We need 1,000 threaded sleeves a year to drive a glass vacuum valve from inside its knob. Heights are from the knob's lower rim, valve shut.

- Glass barrel: round right-hand thread 20 × 3, from 4.5 to its rim at 18.5. Engage at least 10 mm.
- Piston: a 12.8 mm shoulder at 22 takes your push, up to 85 N. Its 9 mm neck turns in your end wall. A 12 mm clip at 25.3 takes your lift, up to 73 N, with 0.3 mm of play.
- Knob, pressed on from above: bore 24.1 mm, narrowing to 23.6 mm at 25, where it lands on you. A recess 24.9 mm wide at 4 slopes back to the bore at 3.6 and 7.
- The knob has eight pockets, the first at 34.5°, 5 mm wide at the rim and 4.6 mm at 22, reaching radius 14 and 12.3 mm.

The knob passes on 0.3 N m, and 30 N of pull. Ethanol wipes, 121 °C steam.

Thread, keys and snap in one small part point to injection moulding, and polypropylene bears the steam and ethanol. The thread's core unscrews.

The thread starts at 6.5 mm, so 12 mm is engaged when shut. Below it the bore opens to about 21 mm to lead the glass in. The wall around the thread is about 2 mm.

The end wall lies between 22 and 25 mm, with a 9.5 mm hole for the neck. At 85 N its 55 mm² of contact with the shoulder sees 1.5 MPa. Being the thickest part, it also takes the gate.

Eight keys stand in the knob's pockets with 0.1 to 0.2 mm a side. At 0.3 N m each carries 300/12.4/8 = 3 N. They also keep the sleeve from turning with the core as it unscrews.

The snap ridge stands 0.4 mm proud at 4 mm. Its long upper slope lets the knob on, and the 45° slope below holds it. Ridge and keys fall away both ways from 4 mm, where the mould parts.

The model, in build123d:

```python
"""Knob sleeve."""

from build123d import *

RIM_Z = 286
THREAD_R = 10
ENGAGED = 12
KNOB_Z = 267.5
SKIRT_R = 15
FLUTES = 8
FIRST_FLUTE = 12
POCKET_ROUND = 0.3
SLEEVE_R, SLEEVE_LIP, ENTRY_R = 12, 0.5, 10.5
SLEEVE_TOP_R, CEILING_H, SLEEVE_H, HOLE_R = 11.75, 22, 25, 4.75
BARB, BARB_H, BARB_L = 0.4, 4, 3  # snaps behind the knob's ribs; sloped both ways, to strip from the mould
KEY = [(2, 12.75, 4.65), (BARB_H, 12.8, 4.75), (16, 12.4, 4.5)]  # one in each pocket carries the torque
ENTRY_H = RIM_Z - ENGAGED - KNOB_Z
SLEEVE_WALL = [(SLEEVE_R, BARB_H - BARB), (SLEEVE_R + BARB, BARB_H), (SLEEVE_R, BARB_H + BARB_L)]
SLEEVE_OUTSIDE = [(SLEEVE_R - 0.05, -SLEEVE_LIP), *SLEEVE_WALL, (SLEEVE_TOP_R, SLEEVE_H, 0.4)]
SLEEVE_INSIDE = [(ENTRY_R, -SLEEVE_LIP), (ENTRY_R - 0.1, ENTRY_H - 0.5), (THREAD_R, ENTRY_H), (THREAD_R, CEILING_H, 1),
                 (HOLE_R + 0.1, CEILING_H), (HOLE_R, CEILING_H + 0.1), (HOLE_R, SLEEVE_H)]


def half_section(corners):
    """The face in the XZ plane between the axis and a line of corners."""
    with BuildSketch(Plane.XZ) as section:
        Polygon((0, corners[0][1]), *[corner[:2] for corner in corners], (0, corners[-1][1]), align=None)
        for r, z, radius in (corner for corner in corners if len(corner) == 3):
            fillet(section.vertices().sort_by_distance((r, z, 0))[0], radius)
    return section.sketch


def splines(sections):
    """The ring of tapered keys, each midway between two flutes on the knob's outside, where its pockets lie."""
    with BuildPart() as bar:
        for height, outer, width in sections:
            with BuildSketch(Plane.XY.offset(height)) as outline:
                Circle(outer)
                Circle(ENTRY_R, mode=Mode.SUBTRACT)
                Rectangle(SKIRT_R, width, align=(Align.MIN, Align.CENTER), mode=Mode.INTERSECT)
                fillet(outline.vertices().filter_by(lambda corner: abs(corner.Y) > width / 4).group_by(Axis.X)[-1], POCKET_ROUND)
        loft(ruled=True)
    return [Rot(Z=FIRST_FLUTE + 360 * (i + 0.5) / FLUTES) * bar.part for i in range(FLUTES)]


keys = splines(KEY)
with BuildPart() as sleeve:
    revolve(half_section(SLEEVE_OUTSIDE), Axis.Z)
    add(keys)
    revolve(half_section(SLEEVE_INSIDE), Axis.Z, mode=Mode.SUBTRACT)

result = sleeve.part
```
